Please design the bottom cover of a drone's motor pod. It closes the housing, cools the speed controller and carries the spray drop. We need 1,600 a year.

Datum: rotor axis, with z = 0 at the housing's lower face and the arm toward −x.

The housing is 92 mm outside and 84 mm inside, with four M3 threads on a 77 mm circle at 45 degrees to the arm. The controller's flat underside, faced with a thermal pad, is at z −5, covering x −19 to 11 and y ±28. It gives off about 20 W in hover. A fan above draws 1.5 L/s, which must enter here.

From below come two parts: the spray drop's holder, 34 mm across, on one central M4 screw, and a lamp at x −30 with an M6 x 0.5 stud 6 mm long and a nut. Spray and wash water hit this face.

The controller needs a heat sink and the housing needs a lid, so one aluminium part does both. Its floor touches the controller's underside at z −5 and is 3 mm thick. The outer face lies in the airflow.

Three curved slots, each 9 mm wide on a 34 mm radius, let air in beside the controller, not under it. Together they open about 770 mm², so 1.5 L/s enters at 2 m/s. The side toward the arm has no slot, which leaves room for the lamp's 6.3 mm hole.

The central M4 screw is countersunk from inside, because a raised head would hold the controller off the floor.

The rim is 86 mm outside and 82 mm inside, and rests on the housing's edge. Four columns inside it support the cover screws. The round underside is turned from 6061-T6 bar; recess, slots and countersink are then milled. Anodising protects it from the spray.

The model, in CadQuery:

```python
"""Pod cover. Here z = 0 lies 9 mm above the housing's lower face, which is at POD_LOW."""

import math
import cadquery as cq

POD_LOW = -9
VENT_R = 34
VENT_ARC = 36
COVER_VENT = 9
COVER_D, COVER_LOW, COVER_FLOOR, COVER_ROOM, COVER_PCD = 86, -17, -14, 82, 77
LAMP_X = -30
LAMP_THREAD = 6
METRIC = {2: (0.4, 2.4, 4, 2.8, 1.5, 3.8), 3: (0.5, 3.4, 5.5, 4, 2.5, 5.5), 4: (0.7, 4.5, 7, 5, 3, 7), 5: (0.8, 5.5, 8, 5, 4, 8.5)}
COVER_SINK = 9.1


def polar(r, angle):
    return r * math.cos(math.radians(angle)), r * math.sin(math.radians(angle))


def pod_room(d):
    return (
        cq.Sketch()
        .circle(d / 2)
        .parray(COVER_PCD / 2, 45, 360, 4)
        .circle(4, mode="s")
        .reset()
        .vertices("not >X")  # all corners but the start of the outer circle
        .fillet(6.5)
        .reset()
    )


def vent(width):
    """An air slot along an arc, centred on +x."""
    inner, outer, half = VENT_R - width / 2, VENT_R + width / 2, VENT_ARC / 2
    return (
        cq.Workplane("XY", origin=(0, 0, COVER_LOW - 1))
        .moveTo(*polar(inner, -half))
        .threePointArc(polar(inner, 0), polar(inner, half))
        .tangentArcPoint(polar(outer, half), relative=False)
        .threePointArc(polar(outer, 0), polar(outer, -half))
        .tangentArcPoint(polar(inner, -half), relative=False)
        .close()
        .extrude(1 - COVER_LOW)
    )


COVER_RIM = [(COVER_D / 2 - 1.5, COVER_LOW), (COVER_D / 2, COVER_LOW + 3), (COVER_D / 2, POD_LOW)]

part = (
    cq.Workplane("XZ")
    .polyline([(0, COVER_LOW), *COVER_RIM, (0, POD_LOW)])
    .close()
    .revolve(360, (0, 0, 0), (0, 1, 0))
)

room = cq.Workplane("XY", origin=(0, 0, COVER_FLOOR)).placeSketch(pod_room(COVER_ROOM)).extrude(-COVER_FLOOR)
part = part.cut(room)

# Air slots, a quarter turn apart.
for angle in (-90, 0, 90):
    part = part.cut(vent(COVER_VENT).rotate((0, 0, 0), (0, 0, 1), angle))

part = (
    part.copyWorkplane(cq.Workplane("XY", origin=(0, 0, POD_LOW)))
    .polarArray(COVER_PCD / 2, 45, 360, 4)
    .hole(METRIC[3][1])
    .pushPoints([(LAMP_X, 0)])
    .hole(LAMP_THREAD + 0.3)
)
part = (
    part.copyWorkplane(cq.Workplane("XY", origin=(0, 0, COVER_FLOOR)))
    .pushPoints([(0, 0)])
    .cskHole(METRIC[4][1], COVER_SINK, 90)
)

result = part
```
